Design the rearmost tread plate of a fender over a rubber track. Crews put tools down on it, and mud and rain land on it.

- It starts 2 mm behind the next plate and ends 147 mm further back.
- Inboard, its edge lies flush with the inner face of an upright aluminium wall. A box-section spine, 30 mm wide, runs under it against the wall's outer face, from 5 to 35 mm out from that edge.
- Outboard, it meets an aluminium edge tube of 22 mm diameter, whose axis is 264 mm from the inner edge.
- Everything is welded together.
- A 30 kg toolbox may stand right at the outer edge, on this plate alone.
- Water must not pool.
- Needed: 80 a year.

The plate is a short cantilever, from the spine out to the edge tube. It is laser cut from 7.94 mm 5052-H32, a weldable aluminium that stands the weather unplated, and measures 147 × 253 mm. The outer edge ends on the tube's side, 11 mm short of its axis.

Five columns and seven rows of 8 mm holes, at 25 × 30 mm pitch, let water and grit through. The row nearest the spine is the weakest section: 107 mm of metal is left, with a modulus of 107 × 7.94² / 6 = 1,124 mm³. A load of 300 N at 213 mm gives 64 Nm there, or 57 MPa. At the spine's weld the full width brings it down to about 42 MPa. But the row's centres lie only 5 mm from the spine, so the weld's heat softens the alloy there too, to a yield of about 65 MPa. The 57 MPa still holds, with 14% to spare.

The plate is symmetrical from top to bottom, so one cut part serves both sides of the vehicle.

The model, in CadQuery:

```python
"""Fender tail. x points to the rear, with 0 at the plate's rear end; y points outboard from the vehicle's middle, with the plate's inner edge at 400."""

import cadquery as cq

T8 = 7.94
SHELF_Y = 400
TUBE_D = 22
FENDER_Y = 664
TREAD_SEAM_X, TREAD_SEAM, TREAD_Y = (-392, -148), 2, 530  # three plates, with an open seam between each two
TREAD_HOLE, TREAD_PITCH, TREAD_ROWS, TREAD_FIELDS = 8, (25, 30), 7, ((-308, 6), (-72, 5))  # middle and columns of each field

TREAD_EDGE = FENDER_Y - TUBE_D / 2

front = TREAD_SEAM_X[1] + TREAD_SEAM / 2
back = 0
field = TREAD_FIELDS[1]

tread = (
    cq.Workplane("XY")
    .polyline([(front, SHELF_Y), (back, SHELF_Y), (back, TREAD_EDGE), (front, TREAD_EDGE)])
    .close()
    .center(field[0], TREAD_Y)
    .rarray(*TREAD_PITCH, field[1], TREAD_ROWS)
    .circle(TREAD_HOLE / 2)
    .extrude(T8)
)

result = tread
```
